A hand lever charges a circuit breaker's spring through a ratchet wheel. One pawl on the lever drives the wheel, and one on the frame holds it between strokes. Both places take the same part, 3,000 a year.

- Wheel: 24 teeth with radial faces, 29 mm root and 34 mm tip radius, 6 mm wide.
- Pivot: 8 mm pin, 44 mm from the wheel's axis. Room along it is at least 6.3 mm.
- The pawl pushes a tooth 32° further round the wheel, in the direction of turning.
- The driving pawl covers only 2.9 mm of the wheel's width.
- Spring: a small tension spring, 5 mm in outside diameter with 0.6 mm wire, hooks on 55 mm from the wheel's axis, on the line through the pivot. It pulls roughly along the direction of turning.
- Load: up to 250 N by hand, 130 mm from the wheel's axis.
- The pawl must not slip out under load.

It works in greased but unsealed surroundings at −20 to 60 °C, for 10,000 chargings of six strokes.

The worst load comes from the hand: 250 × 130 / 32 = about 1,000 N on one tooth. The nose reaches to 29.5 mm from the wheel's axis, so it covers 4.5 mm of the tooth's height. The driving pawl meets only 2.9 mm of its width, and the contact sees 1,000 / (4.5 × 2.9) = 77 MPa. It also slides over tooth after tooth. I therefore choose 16MnCr5, laser-cut and case-hardened, with a hard surface over a tough core.

The nose's end face is radial like the tooth's. The force then passes about 5.6 mm from the pivot, on the wheel's side, and turns the nose further into the gap. The spring only has to bring it there.

The plate is 6 mm thick, which leaves at least 0.3 mm of play along the pin. The pivot hole has 0.1 mm of play.

A short tail opposite the wheel carries a 2.5 mm eye for the spring, 11 mm from the pivot. The spring's hook is 5 − 2 × 0.6 = 3.8 mm wide inside, and can't pass round the plate's full 6 mm. The tail is therefore milled down to 1.5 mm before hardening, equally from both faces, from 7.5 mm beyond the pivot's centre to its end. The tail widens toward the pivot, so up to 3.2 mm of steel lies between the eye and the edge in line with the spring's pull, most when the pawl rides over a tooth. With 1.5 mm of thickness that is 3.5 mm across the corners, and the hook passes round it. The flat shape serves both places without a second part.

The part in CadQuery (millimetres):

```python
"""Ratchet pawl."""

from math import acos, atan2, cos, degrees, dist, radians, sin
import cadquery as cq


def polar(centre, radius, angle):
    return (centre[0] + radius * cos(radians(angle)), centre[1] + radius * sin(radians(angle)))


def heading(a, b):
    return degrees(atan2(b[1] - a[1], b[0] - a[0]))


def turned(point, centre, angle):
    return polar(centre, dist(centre, point), heading(centre, point) + angle)


PLAY = 0.1
PIN_D = 8
CAMSHAFT = (52, 143)
RATCHET_T = 6
RATCHET_R = (29, 34)
EYE_R = 3.5
EYE_D = 2.5
DRIVE_PAWL = polar(CAMSHAFT, 44, 58)
PAWL_EYE = polar(CAMSHAFT, 55, 58)
PAWL_LIFT = 3.7  # charged, each pawl lies on the back of a tooth
TAIL_T, TAIL_START = 1.5, 7.5  # thickness, and where it begins beyond the pivot: the spring's hook is only 3.8 wide inside


def arm(plane, a, ra, b, rb):
    """Two round ends and their tangents."""
    way, spread = heading(a, b), degrees(acos((ra - rb) / dist(a, b)))
    a0, b0, b1, a1 = polar(a, ra, way - spread), polar(b, rb, way - spread), polar(b, rb, way + spread), polar(a, ra, way + spread)
    return (
        plane.moveTo(*a0)
        .lineTo(*b0)
        .threePointArc(polar(b, rb, way), b1)
        .lineTo(*a1)
        .threePointArc(polar(a, -ra, way), a0)
        .close()
    )


def make_ratchet_pawl():
    root, tip = RATCHET_R
    nose = [turned(polar(CAMSHAFT, r, a), DRIVE_PAWL, -PAWL_LIFT) for r, a in ((tip + 4, 62), (tip + 1.5, 77), (root + 0.5, 90), (tip + 3, 90), (tip + 15, 62))]
    # (y, z) of the product, with the pawl's pin at the origin
    side = cq.Workplane("YZ", origin=(0, -DRIVE_PAWL[0], -DRIVE_PAWL[1]))
    pawl = arm(side, DRIVE_PAWL, 7.5, PAWL_EYE, EYE_R).extrude(RATCHET_T)
    pawl = pawl.union(side.polyline(nose).close().extrude(RATCHET_T))
    pin_hole = side.moveTo(*DRIVE_PAWL).circle((PIN_D + PLAY) / 2).extrude(RATCHET_T)
    eye_hole = side.moveTo(*PAWL_EYE).circle(EYE_D / 2).extrude(RATCHET_T)
    # the tail is milled down from both faces, so that the spring's hook passes round it
    way, depth = heading(DRIVE_PAWL, PAWL_EYE), (RATCHET_T - TAIL_T) / 2
    corners = [polar(polar(DRIVE_PAWL, reach, way), aside, way + 90) for reach, aside in ((TAIL_START, -10), (20, -10), (20, 10), (TAIL_START, 10))]
    step = side.polyline(corners).close().extrude(depth)
    pawl = pawl.cut(step).cut(step.translate((RATCHET_T - depth, 0, 0)))
    return pawl.cut(pin_hole).cut(eye_hole)


result = make_ratchet_pawl()
```
